This body carries 24 sample tubes in a benchtop centrifuge at 12,000 rpm. Heights are from the underside of the hub's flange.

- Tubes: Ø10.8, round-bottomed, rim Ø13 x 1.2, 39 to 40.6 mm long, at 45° to the axis; at least 12,000 x g at their bottoms; 500 N each.
- Open caps, 13 mm across, stay inside the rim.
- Hub: spigot Ø30.07, reaching 45 mm down; flange Ø45 with three Ø2.9 countersunk holes (90°, 210°, 330°) and two Ø3 holes (0°, 180°) on 19 mm radius.
- Lid: shoulder lands at +11 mm; below it a cone, Ø138.5 there, opens downwards at 20° to the axis. Its skirt reaches down to +7.9 mm.
- Tag: Ø4 x 12 plug, 0.2 g, read from below at 45 mm radius.
- Chamber: Ø195, floor 50 mm down.
- Inertia 0.003 kg·m² at most; stress a third of yield at most.
- Autoclave, 121 °C.
- 400 a year, without moulds.

The inertia limit decides the material. In glass-filled polypropylene the body has about 0.0023 kg·m²; aluminium of the same outline would have 0.0055. It is turned from rod and annealed, then the bores are drilled and finished on five axes.

The bore mouths lie on 57 mm radius, where neighbouring tube rims clear by at least 1.4 mm. Each bore is Ø11.1 and ends in a ball seat 38 mm deep, so the round bottom carries the load. That puts the sample at 84.7 mm, or 13,600 x g. The Ø176 skirt leaves 2.5 mm of wall outside the seats.

The rim is hollowed to Ø131 inside for the open caps, and its top carries the 20° cone for the lid. The underside is hollow to save mass. The boss has a Ø30 bore, three Ø3.5 holes for brass inserts, since screws would wear threads cut in polymer, and two Ø3 dowel holes. The tag's hole removes about the tag's own weight.

CAD program (CadQuery, mm):

```python
"""Rotor body. Its foot is at z = 0; the underside of the hub's flange, from which the brief gives heights, is at z = 47 (BOSS_Z)."""

from math import cos, radians, sin, tan
import cadquery as cq

PLACES, FIRST_PLACE, BORE_ANGLE, MOUTH_R, MOUTH_Z = 24, 88, 45, 57, 32
BORE_D, BORE_LEAD_IN, SPOT_D, SPOT_DEPTH = 11.1, 0.5, 13.6, 0.2
BORE_DEPTH = 38  # to a ball seat that the shortest tube, 39 long, reaches as its rim lands; longer ones stand proud
HEIGHT, RIM_R, SHOULDER_Z, SKIRT_R = 58, 70, 33, 88
LIP_R, LEDGE_Z, OPENING_R = 68, 56.5, 62.5
RIM_CONE_H, RIM_CONE_ANGLE = 2, 20  # the cone that carries and centres the lid
CAP_ROOM_R, CAP_ROOM_FOOT, CAP_ROOM_TOP = 65.5, 39.5, 54.5
FLOOR_Z, BOSS_R, BOSS_Z, BOSS_FILLET = 27, 22.5, 47, 5
FOOT_CHAMFER, HOLLOW_R, WEB_Z = 5, 72, 8  # hollow underside
SEAT_R, SEAT_CHAMFER = 15, 1  # seat of the hub
TAG_D = 4
TAG_R = 45
TAG_HOLE_DEPTH = 13
RIM_TOP_R = RIM_R - RIM_CONE_H * tan(radians(RIM_CONE_ANGLE))
BOLT_R, SCREW_ANGLES, PIN_ANGLES = 19, (90, 210, 330), (0, 180)
PIN_D = 3
INSERT_D = 3.5
BOSS_HOLE_DEPTH = 7.5


def outline(corners):
    """Returns a closed outline in the XZ plane; a corner is (r, z), or (r, z, fillet radius)."""
    points = [cq.Vector(c[0], 0, c[1]) for c in corners]
    face = cq.Face.makeFromWires(cq.Wire.makePolygon(points, close=True))
    for point, (_, _, *radius) in zip(points, corners):
        if radius:
            corner = min(face.Vertices(), key=lambda v: (v.Center() - point).Length)
            face = face.fillet2D(radius[0], [corner])
    return face.outerWire()


def polar(r, angle):
    return (r * cos(radians(angle)), r * sin(radians(angle)))


BORES = [
    cq.Location((0, 0, 0), (0, 0, 1), FIRST_PLACE - i * 360 / PLACES)
    * cq.Location((MOUTH_R, 0, MOUTH_Z), (0, 1, 0), -BORE_ANGLE)
    for i in range(PLACES)
]
BALL_Z = BORE_D / 2 - BORE_DEPTH
CAP_ROOM_DEPTH = CAP_ROOM_R - OPENING_R
BODY_FOOT = [(SKIRT_R - FOOT_CHAMFER, 0, 3), (SKIRT_R, FOOT_CHAMFER, 3)]
BODY_OUTSIDE = [(SKIRT_R, SHOULDER_Z - SKIRT_R + RIM_R, 5), (RIM_R, SHOULDER_Z, 3), (RIM_R, HEIGHT - RIM_CONE_H, 1), (RIM_TOP_R, HEIGHT, 0.5)]
BODY_LEDGE = [(LIP_R, HEIGHT, 0.4), (LIP_R, LEDGE_Z, 0.5), (OPENING_R, LEDGE_Z, 0.5)]
BODY_CAP_ROOM = [(OPENING_R, CAP_ROOM_TOP), (CAP_ROOM_R, CAP_ROOM_TOP - CAP_ROOM_DEPTH, 2),
                 (CAP_ROOM_R, CAP_ROOM_FOOT + CAP_ROOM_DEPTH, 2), (OPENING_R, CAP_ROOM_FOOT)]
BODY_CONE = [(OPENING_R, MOUTH_Z + OPENING_R - MOUTH_R, 1), (MOUTH_R - MOUTH_Z + FLOOR_Z, FLOOR_Z, 3)]
BODY_BOSS = [(BOSS_R, FLOOR_Z, BOSS_FILLET), (BOSS_R, BOSS_Z, 0.4)]
BODY_SEAT = [(SEAT_R + SEAT_CHAMFER, BOSS_Z), (SEAT_R, BOSS_Z - SEAT_CHAMFER), (SEAT_R, WEB_Z + SEAT_CHAMFER), (SEAT_R + SEAT_CHAMFER, WEB_Z)]
BODY_HOLLOW = [(HOLLOW_R - WEB_Z, WEB_Z, 10), (HOLLOW_R, 0, 3)]

r = BORE_D / 2
bore = (
    cq.Workplane("XZ")
    .moveTo(0, 2)
    .lineTo(SPOT_D / 2, 2)
    .lineTo(SPOT_D / 2, -SPOT_DEPTH)
    .lineTo(r + BORE_LEAD_IN, -SPOT_DEPTH)
    .lineTo(r, -SPOT_DEPTH - BORE_LEAD_IN)
    .lineTo(r, BALL_Z)
    .threePointArc((r * cos(radians(45)), BALL_Z - r * sin(radians(45))), (0, BALL_Z - r))
    .close()
    .revolve(360, (0, 0, 0), (0, 1, 0))
)

body = (
    cq.Workplane("XZ")
    .newObject([outline(BODY_FOOT + BODY_OUTSIDE + BODY_LEDGE + BODY_CAP_ROOM + BODY_CONE + BODY_BOSS + BODY_SEAT + BODY_HOLLOW)])
    .toPending()
    .revolve(360, (0, 0, 0), (0, 1, 0))
)
for place in BORES:
    body = body.cut(cq.Workplane(obj=bore.val().moved(place)))

boss_top = cq.Workplane("XY", origin=(0, 0, BOSS_Z))
body = (
    body.copyWorkplane(boss_top)
    .pushPoints([polar(BOLT_R, a) for a in SCREW_ANGLES])
    .hole(INSERT_D, BOSS_HOLE_DEPTH)
)
body = (
    body.copyWorkplane(boss_top)
    .pushPoints([polar(BOLT_R, a) for a in PIN_ANGLES])
    .hole(PIN_D, BOSS_HOLE_DEPTH)
)
tag_hole = cq.Workplane("XY", origin=(0, -TAG_R, WEB_Z)).circle(TAG_D / 2).extrude(TAG_HOLE_DEPTH)
body = body.cut(tag_hole)

result = body
```
